Three of these gears stand in a row and carry the drive along one arm of a robot's gearbox, from the spindle to a side brush. Heights are from the seat under each gear, in mm.
- All teeth have module 0.5. The 14-tooth driver is 15.5 from the first gear's axis, the gears are 24 apart, and the brush's 42-tooth gear is 22.5 from the last.
- Each turns on a fixed steel pin of 2 diameter that stands 4.05 above a seat of 5 diameter.
- The lid is at 4.25.
- Over the first gear, two other gears reach in: one to 7.6 from its axis, from height 3.35 up, the other to 8.9, from 3.15 up.
- Speed 154 rpm. Up to 14 N on a tooth if the brush jams, for about a second.
- Greased and closed in.
- 600,000 a year.

With 24 mm between equal gears of module 0.5, each has 48 teeth. Acetal runs on a steel pin without a bush, and at 600,000 a year a moulded gear needs no cutting.

The teeth are 2.5 mm wide. Their top is at 2.55, which leaves 0.6 under the lower of the two gears above. Only the 4.4 mm hub rises further, to just under the lid, so the gear bears on about 3.5 mm of pin, between the bore's lead-in and the pin's chamfer. With 0.15 of play in the bore the rim could tip by 0.15/3.5 x 12.4 = 0.53 mm, and the gear could rise by another 0.1 before its tipped hub met the lid. That makes 0.63, and the first gear's rim could touch the lower gear above it, by 0.03. So the bore is 2.1, which leaves 0.1 of play: the rim tips by 0.1/3.5 x 12.4 = 0.35, and even with the full 0.2 of lift under the lid that is 0.55, inside the 0.6.

Both faces are recessed by 0.7, leaving a web of 1.1 and a rim of about the same thickness. That saves material and cools evenly, which keeps the gear round.

The lower end of the hub runs on the seat, where a gate's stub would grind. A small lobe beside the hub takes the gate instead, 3.5 from the axis and so outside the seat's 2.5 radius.

The part in FreeCAD (millimetres):

```python
"""Large idler, about its own axis. The seat under it, from which the brief counts heights, is at z = 25.95."""

import math
import FreeCAD as App
import Part
from FreeCAD import Vector

WALL = 1.2
DRAFT = 1
PLAY, GEAR_PLAY = 0.2, 0.1  # the gap between hub and lid, and the greased bore's running fit on the pin; at 0.15 the tipped rim could touch a gear above
LEAD_IN = 0.3
MODULE, PRESSURE_ANGLE, BACKLASH, FACE = 0.5, 20, 0.08, 2.5
IDLERS = {-1: (3, 48), 1: (4, 36)}  # count and teeth in each arm; the odd one turns its brush the other way
SHAFT_D, GEAR_HUB_D = 2, 4.4
GEAR_RECESS, GATE_R = 0.7, 3.5  # how deep a web lies, and how far out a gear is gated whose hub ends at a seat or socket
LOW_Z = 26
SPLIT_Z = 30.2


def polar(r, angle, about=Vector(0, 0, 0)):
    return about + Vector(r * math.cos(math.radians(angle)), r * math.sin(math.radians(angle)), 0)


def radial(r0, r1, width, corner, z):
    """A rounded rectangle that points outward along +x, from one radius to another."""
    x0, x1, y = r0 + corner, r1 - corner, width / 2 - corner
    centres = [Vector(x1, -y, z), Vector(x1, y, z), Vector(x0, y, z), Vector(x0, -y, z)]
    edges = []
    for k, centre in enumerate(centres):
        angle = 90 * (k - 1)
        end = polar(corner, angle + 90, centre)
        edges.append(Part.Arc(polar(corner, angle, centre), polar(corner, angle + 45, centre), end).toShape())
        edges.append(Part.LineSegment(end, polar(corner, angle + 90, centres[(k + 1) % 4])).toShape())
    return Part.Wire(edges)


def teeth(count, z):
    """Involute spur teeth, the first on +x; the tips are shortened so that small pinions run free."""
    angle, pitch_r = math.radians(PRESSURE_ANGLE), MODULE * count / 2
    base_r, root_r, tip_r = pitch_r * math.cos(angle), pitch_r - MODULE * 1.25, pitch_r + MODULE * 0.9
    thick = MODULE * math.pi / 2 - BACKLASH / 2
    centre = Vector(0, 0, z)

    def flank(r, middle, side):
        roll = math.acos(min(1, base_r / r))
        return polar(r, middle + side * math.degrees(thick / 2 / pitch_r + math.tan(angle) - angle - math.tan(roll) + roll), centre)

    radii = (root_r, (root_r + tip_r) / 2, tip_r)
    edges = []
    for k in range(count):
        middle = k * 360 / count
        edges.append(Part.Arc(*[flank(r, middle, -1) for r in radii]).toShape())
        edges.append(Part.Arc(flank(tip_r, middle, -1), polar(tip_r, middle, centre), flank(tip_r, middle, 1)).toShape())
        edges.append(Part.Arc(*[flank(r, middle, 1) for r in reversed(radii)]).toShape())
        edges.append(Part.Arc(flank(root_r, middle, 1), polar(root_r, middle + 180 / count, centre), flank(root_r, middle + 360 / count, -1)).toShape())
    return Part.Face(Part.Wire(edges))


def webbed_gear(count, z, hub_d):
    """A rim of teeth on a web in the middle."""
    gear = teeth(count, z).extrude(Vector(0, 0, FACE))
    rim_r = MODULE * (count / 2 - 1.25) - WALL
    for face, inward in ((z, 1), (z + FACE, -1)):
        base, direction = Vector(0, 0, face), Vector(0, 0, inward)
        recess = Part.makeCone(rim_r, rim_r - LEAD_IN, GEAR_RECESS, base, direction)
        hub = Part.makeCone(hub_d / 2, hub_d / 2 + LEAD_IN, GEAR_RECESS, base, direction)
        gear = gear.cut(recess.cut(hub))
    return gear


def peg(d, z0, z1):
    """A round boss, d across at z0; it narrows toward z1 by the draft."""
    return Part.makeCone(d / 2, d / 2 - (z1 - z0) * math.tan(math.radians(DRAFT)), z1 - z0, Vector(0, 0, z0))


def gate_lobe(web_z, end_z):
    """A lobe on a gear's hub, level with its end. It takes the gate, whose vestige then stands outside the hub's seat or socket."""
    r0, r1 = GEAR_HUB_D / 2 - LEAD_IN, GATE_R + WALL / 2
    inset = (web_z - end_z) * math.tan(math.radians(DRAFT))
    end = radial(r0 + inset, r1 - inset, WALL - 2 * inset, LEAD_IN - inset, end_z)
    return Part.makeLoft([end, radial(r0, r1, WALL, LEAD_IN, web_z)], True, True)


count = IDLERS[-1][1]

idler = webbed_gear(count, LOW_Z, GEAR_HUB_D)
idler = idler.fuse(peg(GEAR_HUB_D, LOW_Z + FACE, SPLIT_Z - PLAY))
idler = idler.fuse(gate_lobe(LOW_Z + GEAR_RECESS, LOW_Z)).removeSplitter()

# A hole from its chamfered mouth
bore_r = (SHAFT_D + GEAR_PLAY) / 2
idler = idler.cut(Part.makeCylinder(bore_r, SPLIT_Z - LOW_Z, Vector(0, 0, LOW_Z)))
idler = idler.cut(Part.makeCone(bore_r + LEAD_IN, bore_r, LEAD_IN, Vector(0, 0, LOW_Z)))

result = idler
Part.show(result)
```
